Background: the lowest tray of a serving robot rests on a moulded deck. The deck has an opening for service, which must be closed so that the tray is also supported over it.

What the part has to do, measured from the opening's centre:
- Fill an opening of 197 x 253 mm, corner radius 8.5 mm, flush with the deck's upper face.
- Stand on four posts with M4 threads at x ±89, y ±70, whose tops are 3 mm below that face.
- Carry the middle of the tray with 10 kg on it, without a sag that makes the tray rock.
- Leave nothing above the face, since the tray lies flat on it.
- Come out upward by hand once the tray is off; there is no edge to grip.
- Indoors, 1,000 a year.

The posts end 3 mm under the deck's face, so a flat sheet of 3 mm comes out flush by itself. Aluminium is stiff enough at that thickness. Taken as a beam 252 mm wide between the posts, 178 mm apart, it sags 0.3 mm under 100 N at the middle, with 12 MPa.

I cut it to 196 x 252 mm with 8 mm corners, which leaves a gap of 0.5 mm all round. The four holes are countersunk for M4, so the tray lies on a plain face.

To lift it out of such a close opening, two finger holes of 18 mm lie on the cross axis, 69 mm from the middle. The tray covers them in use. The laser cuts everything but the countersinks, and tumbling takes the edge off the finger holes.

The model, in build123d:

```python
"""Deck lid. Lies flush in the deck cover, and bears the middle of the bottom tray."""

from build123d import *

DECK_LID_SIZE = (196, 252, 8)
DECK_LID_SCREWS = [(x, y) for x in (-89, 89) for y in (-70, 70)]
LID_T = 3
CLEAR = {3: 3.4, 4: 4.5, 5: 5.5, 6: 6.6, 8: 9}  # ISO 273 clearance holes
SIDES = (-1, 1)


def countersunk(plane, points, size, depth, clear=CLEAR):
    """Holes for ISO 10642 screws, whose heads are 2.24 d across."""
    with Locations(plane), Locations(*points):
        CounterSinkHole(clear[size] / 2, 1.12 * size, depth, counter_sink_angle=90)


def about(centre, points):
    return [(centre[0] + x, centre[1] + y) for x, y in points]


def paired(x, y, points=((0, 0),)):
    """A pattern about (x, y), on the left and on the right."""
    return [point for side in SIDES for point in about((side * x, y), points)]


def level(z):
    return Plane.XY.offset(z)


with BuildPart() as lid:
    with BuildSketch():
        RectangleRounded(*DECK_LID_SIZE)
        with Locations(*paired(DECK_LID_SCREWS[-1][0] - 20, 0)):
            Circle(9, mode=Mode.SUBTRACT)  # finger holes
    extrude(amount=LID_T)
    countersunk(level(LID_T), DECK_LID_SCREWS, 4, LID_T)

result = lid.part
```
